- Closes the hole through which rollers are loaded into a crossed roller bearing, and completes the raceway there.
- Datum: the bearing's axis; radii are measured outward along the hole.
- The hole is 6.00 mm across, in a hardened-steel ring that reaches from radius 23 to radius 31.
- The ring's V-groove has 45° flanks, for 4 mm rollers centred at radius 31.25 on the hole's centreline. Its root relief is 1 mm wide and reaches in to radius 28.3.
- A 2.5 mm pin parallel to the bearing's axis crosses the hole at radius 26.3.
- The ring turns round a fixed sleeve inside radius 23, and a seal lip shares the ring's outside. Nothing may stand proud at either end.
- One roller presses with up to 312 N on a flank, or 220 N toward the axis.
- Rollers must cross the joint without a step.
- 1,500 a year.

Rollers feel any step at the edge of the hole, so the plug is finished in place: pressed in, pinned, then ground together with the raceway of its own ring. Pin and plug then come out again to let the rollers in. The plug goes back from the ring's bore, into the same ring and the same way round; it would also fit turned by 180°, with a step, so its inner end is marked before it comes out. It is turned from 100Cr6 bar and hardened, like any raceway.

Its diameter is 6.01 mm, a press of 0.01 mm that leaves no play while grinding. It runs from radius 23.3 to 30.8, so it stays 0.3 mm below the ring's bore and 0.2 mm below its outside.

The groove carries both flanks and the same 1 mm relief as the ring. The cross hole takes the 2.5 mm pin, which sets the plug's depth and stops it turning. In double shear the pin sees 220 / (2 x 4.9) = 22 MPa, so a roller cannot push the plug inward.

CAD program (CadQuery, mm):

```python
"""Loading plug. Carries both flanks of the raceway across the loading hole. Its z points away from the bearing's axis, which is its x."""

import math
import cadquery as cq

EDGE = 0.2  # broken edge
LEAD = 0.3  # lead-in of seats and spigots
RACE_D, RACE_Z = 62.5, 6.5
ROLLER_D = 4
RACE_HALF = ROLLER_D / math.sqrt(2)  # from the roller's centre to the root of each groove
RELIEF_W = 1
RELIEF_IN_D = 56.6
INNER_D = 62
INNER_Z = 1.7
INNER_RACE_AT = RACE_Z - INNER_Z
PLUG_D, PLUG_FROM, PLUG_TO, PLUG_TIGHT = 6, 23.3, 30.8, 0.01
PIN_D = 2.5
PIN_R = 26.3


def raceway(land_d, relief_d, z):
    """The corners of a V-groove with its relief, from the back to the front."""
    side = 1 if land_d > RACE_D else -1
    mouth = RACE_HALF - abs(land_d - RACE_D) / 2
    root_d = RACE_D + side * (2 * RACE_HALF - RELIEF_W)
    back = [(land_d, -mouth), (root_d, -RELIEF_W / 2), (relief_d, -RELIEF_W / 2)]
    return [(d, z + dz) for d, dz in back] + [(d, z - dz) for d, dz in reversed(back)]


INNER_RACE = raceway(INNER_D, RELIEF_IN_D, INNER_RACE_AT)
PLUG_RACE = [(z - INNER_RACE_AT, d / 2) for d, z in INNER_RACE]

d = PLUG_D + PLUG_TIGHT
plug = (
    cq.Workplane("XY", origin=(0, 0, PLUG_FROM))
    .circle(d / 2)
    .extrude(PLUG_TO - PLUG_FROM)
    .faces("<Z")
    .edges()
    .chamfer(LEAD)
    .faces(">Z")
    .edges()
    .chamfer(EDGE)
)
groove = (
    cq.Workplane("XZ")
    .polyline(PLUG_RACE[:2] + PLUG_RACE[-2:])
    .close()
    .revolve(360, (0, 0, 0), (1, 0, 0))
)
relief = (
    cq.Workplane("XY", origin=(0, 0, RELIEF_IN_D / 2))
    .rect(RELIEF_W, 2 * PLUG_D)
    .extrude(RACE_HALF)
)
pin_hole = (
    cq.Workplane("YZ", origin=(0, 0, PIN_R))
    .circle(PIN_D / 2)
    .extrude(PLUG_D, both=True)
)

result = plug.cut(groove).cut(relief).cut(pin_hole)
```
